- Links a 500 N linear actuator to a tilting spray frame. It normally rests at its rear stop, and runs forward 140 mm along a rod when the frame is knocked upward.
- Rod: 7.94 mm hardened steel. Its rear support ends in a flat face, which is the datum, on the rod's axis; x forward, z up.
- Flanged bushes: 8 × 10 mm, 7.5 mm long, with 1 mm flanges.
- Actuator eye: 12 mm wide, 6 mm bolt, at x −29.7, z 37 when at rest. With the frame raised it pulls back and up, at 57° to the rod. With the frame lowered it pulls back almost along the rod, 7° downward.
- A frame member 20 mm square crosses under the eye, its top at z 10.
- The next support is 322.6 mm ahead.
- Dirty water, no lubrication.
- 150 a year.

The eye sits behind the slider's stop and above a frame member, so the part is a bearing block with two ears reaching back over that member. I mill it from one piece of 6061-T6, because a joint between ears and block would take the whole pull.

The block is 44 mm long. With a bush at each end, their middles are 37.5 mm apart. The lowered frame is the worst case: 500 N almost along the rod, 37 mm above it, tips the slider with about 22 N m. The rear bush then carries some 610 N, or 12 MPa over 8 × 6.5 mm, which suits dry composite bushes. A shorter block would raise that. The 10 mm seat is reamed right through, so both bushes line up.

The ears stand 12.4 mm apart for the 12 mm eye, in a body 24 mm wide, with a 6.1 mm reamed hole for the bolt. The slot runs on to the front, so the cutter passes straight through.

The model, in OpenSCAD:

```openscad
// Slider. Its ears reach back over the first member. The datum, the rear support's face, is at x = 122.7 here; the rod's axis is y = z = 0.

$fn = 96;
eps = 0.01;

LEAD = 0.5;  // the usual lead-in
FLANGE_T = 1;
PROFILE = 20;
MEMBERS = [100, 468, 681];
BUSH_SEAT = 10;
SLIDER_PIN = [93, 37];
REST_T = 12.7;
SLIDER_L = 44;
EYE_D = 6.1;
ROD_X = [MEMBERS[0] + PROFILE / 2, MEMBERS[1] - PROFILE / 2];
SLIDER_X = ROD_X[0] + REST_T + FLANGE_T;

function xy(p) = [p[0], p[1]];
function unit(v) = v / norm(v);

// The arc that rounds corner p, between its neighbours a and b.
function arc(a, p, b, r) =
    let (
        u = unit(a - p),
        v = unit(b - p),
        angle = acos(u * v),
        c = p + unit(u + v) * r / sin(angle / 2),
        from = p + u * r / tan(angle / 2) - c,
        start = atan2(from[1], from[0]),
        sweep = sign(cross(-u, v)) * (180 - angle),
        n = ceil($fn * abs(sweep) / 360)
    )
    [for (i = [0 : n]) c + r * [cos(start + sweep * i / n), sin(start + sweep * i / n)]];

// A polygon whose corners [x, y, radius] are rounded.
module outline(points) {
    n = len(points);
    polygon([
        for (i = [0 : n - 1])
            let (p = points[i])
            each len(p) > 2
                ? arc(xy(points[(i + n - 1) % n]), xy(p), xy(points[(i + 1) % n]), p[2])
                : [p]
    ]);
}

// A close hole along z, with a lead-in at both ends.
module through_seat(d, length) {
    rotate_extrude()
        polygon([
            [0, -eps],
            [d / 2 + LEAD + eps, -eps],
            [d / 2, LEAD],
            [d / 2, length - LEAD],
            [d / 2 + LEAD + eps, length + eps],
            [0, length + eps]
        ]);
}

module slider() {
    x = SLIDER_PIN[0];
    z = SLIDER_PIN[1];
    front = SLIDER_X + SLIDER_L;

    difference() {
        rotate([90, 0, 0])
            linear_extrude(24, center = true)
                outline([
                    [SLIDER_X, -9],
                    [front, -9],
                    [front, 14, 4],
                    [x + 2, z + 10, 9],
                    [x - 9, z + 8, 7],
                    [x - 9, z - 7, 7],
                    [SLIDER_X, 14, 4]
                ]);

        // the slot between the ears
        translate([x - 10, -6.2, 9])
            cube([front - x + 10 + eps, 2 * 6.2, z + 12 - 9]);

        // the bush's seat
        translate([SLIDER_X, 0, 0])
            rotate([0, 90, 0])
                through_seat(BUSH_SEAT, SLIDER_L);

        // the pin's eyes
        translate([x, -12, z])
            rotate([-90, 0, 0])
                through_seat(EYE_D, 24);
    }
}

slider();
```
